- Holds the outer ring of a thin crossed roller bearing in a robot's wrist, next to the tool flange.
- Datum: the housing's lower face, measured down. The bearing, 80 x 96 x 8 mm, lies flush with it.
- Housing: 116 mm outside, with six M3 threads on a 105 mm circle.
- The tool flange turns below: its neck is 85 mm across and its disc begins at 7.5 mm.
- A 4 mm gauge pin must pass from the flange into the housing, 52 mm off centre and midway between two threads.
- Tilting moment: 34 N m at peak.
- Spatter and dust.
- Each robot has one: 300 a year.

The outer ring lies flush with the housing, so a flat plate might rest on the housing and leave the bearing loose. I let a narrow land, 91 to 95.6 mm across, stand 0.2 mm proud. It touches the outer ring only, and the screws always clamp it.

The flange leaves 7.5 mm, so the ring is 6.5 thick and runs 1 mm clear. Its 86 mm bore passes the 85 mm neck with 0.5 mm a side, a narrow gap that keeps most spatter out.

The worst screw carries about 4 × 34/(6 × 0.105) = 216 N, easy for M3. The heads are sunk 3.5 mm so that the flange passes over them. Aluminium 6061-T6 is strong enough and light. I turn it from tube, which wastes little, then drill it, with a 5 mm hole for the gauge pin.

The part in build123d (millimetres):

```python
"""Bearing retainer."""

import math
from typing import NamedTuple
from build123d import *

ORIGIN = Vector(0, 0, 0)
DOWN = Vector(0, 0, -1)
FAR = Vector(0, 1, 0)
BACK = Vector(1, 0, 0)
STOCK = 3
CLEAR = {3: 3.4, 4: 4.5, 5: 5.5, 6: 6.6, 8: 9, 10: 11}
DRILL_POINT = 0.182  # height of a 140 degree point, per diameter


def on(way, point=ORIGIN, turn=0):
    """A place at point whose z runs along way."""
    return Plane(point, x_dir=FAR if abs(way.X) > 0.99 else BACK - way * way.X, z_dir=way).location * Rot(0, 0, turn)


def plan(z):
    return Plane.XY.offset(z)


def polar(r, angle):
    return Vector(r * math.cos(math.radians(angle)), r * math.sin(math.radians(angle)))


def evenly(count, first=0):
    return [first + 360 * k / count for k in range(count)]


def bolt_circle(plane, d, angles, centre=(0, 0)):
    return [plane.from_local_coords(Vector(*centre) + polar(d / 2, a)) for a in angles]


def closed(runs):
    """The face inside points and three-point arcs, joined by straight lines."""
    edges = []
    for run, after in zip(runs, runs[1:] + runs[:1]):
        if len(run) == 3:
            edges.append(Edge.make_three_point_arc(*run))
        if (after[0] - run[-1]).length > 1e-6:
            edges.append(Edge.make_line(run[-1], after[0]))
    face = Face(Wire(edges))
    return face if face.normal_at().Z > 0 else closed([run[::-1] for run in runs[::-1]])


def outline(corners):
    """A polygon of corners (x, y), or (x, y, radius) where they are rounded."""
    points, runs = [Vector(*c[:2]) for c in corners], []
    for k, (corner, p) in enumerate(zip(corners, points)):
        if len(corner) < 3 or not corner[2]:
            runs.append((p,))
            continue
        u, v = (points[k - 1] - p).normalized(), (points[(k + 1) % len(points)] - p).normalized()
        half, r = math.radians(u.get_angle(v)) / 2, corner[2]
        runs.append((p + u * (r / math.tan(half)), p + (u + v).normalized() * (r / math.sin(half) - r), p + v * (r / math.tan(half))))
    return closed(runs)


def chamfered(profile):
    """A turned profile (r, z), with the chamfers that corners (r, z, size) ask for."""
    points, out = [Vector(*p[:2]) for p in profile], []
    for k, p in enumerate(points):
        ends = (points[k - 1], points[(k + 1) % len(points)]) if len(profile[k]) > 2 else ()
        out += [tuple(p + (q - p).normalized() * profile[k][2])[:2] for q in ends] or [profile[k]]
    return out


def spin(corners, place=Location(), mode=Mode.ADD):
    """Revolves corners (r, z) about the z of place."""
    revolve(place * (Plane.XZ * outline(corners)), Axis(place), mode=mode)


class Holes(NamedTuple):
    """Drilled holes whose mouths open along way; sink: a counterbore (d, depth)."""

    way: Vector
    points: list
    d: float
    depth: float
    sink: tuple = None

    def cutters(self):
        r = self.d / 2
        mouth = [(r, -self.sink[1]), (self.sink[0] / 2, -self.sink[1]), (self.sink[0] / 2, STOCK)] if self.sink else [(r, 0.5)]
        profile = outline([(0, -self.depth - DRILL_POINT * self.d), (r, -self.depth), *mouth, (0, mouth[-1][1])])
        return [on(self.way, p) * Solid.revolve(Plane.XZ * profile, 360, Axis.Z) for p in self.points]


def machine(*features):
    for feature in features:
        add(feature.cutters(), mode=Mode.SUBTRACT, clean=False)


WRIST_GAUGE = 4
RING_R = 58
J6_BEARING = (80, 96, 8)  # crossed roller RA8008
RETAINER_BOLTS = 105
J6_GAUGE_AT = Vector(0, -52, 0)
RETAINER_THICK = 6.5
RETAINER_LAND = J6_BEARING[1] / 2 - 0.2  # it bears on the outer ring only, 0.2 clear of the housing
RETAINER = chamfered([(45.5, 0), (RETAINER_LAND, 0), (RETAINER_LAND, -0.2), (RING_R, -0.2), (RING_R, -RETAINER_THICK, 1), (43, -RETAINER_THICK), (43, -1), (45.5, -1)])
RETAINER_HOLES = Holes(DOWN, bolt_circle(plan(-RETAINER_THICK), RETAINER_BOLTS, evenly(6)), CLEAR[3], 7.5, (6.5, 3.5))
RETAINER_GAUGE_HOLE = Holes(DOWN, [J6_GAUGE_AT + DOWN * RETAINER_THICK], WRIST_GAUGE + 1, 7.5)


def turned(profile, *features):
    with BuildPart() as part:
        spin(profile)
        machine(*features)
    return part.part


result = turned(RETAINER, RETAINER_HOLES, RETAINER_GAUGE_HOLE)
```
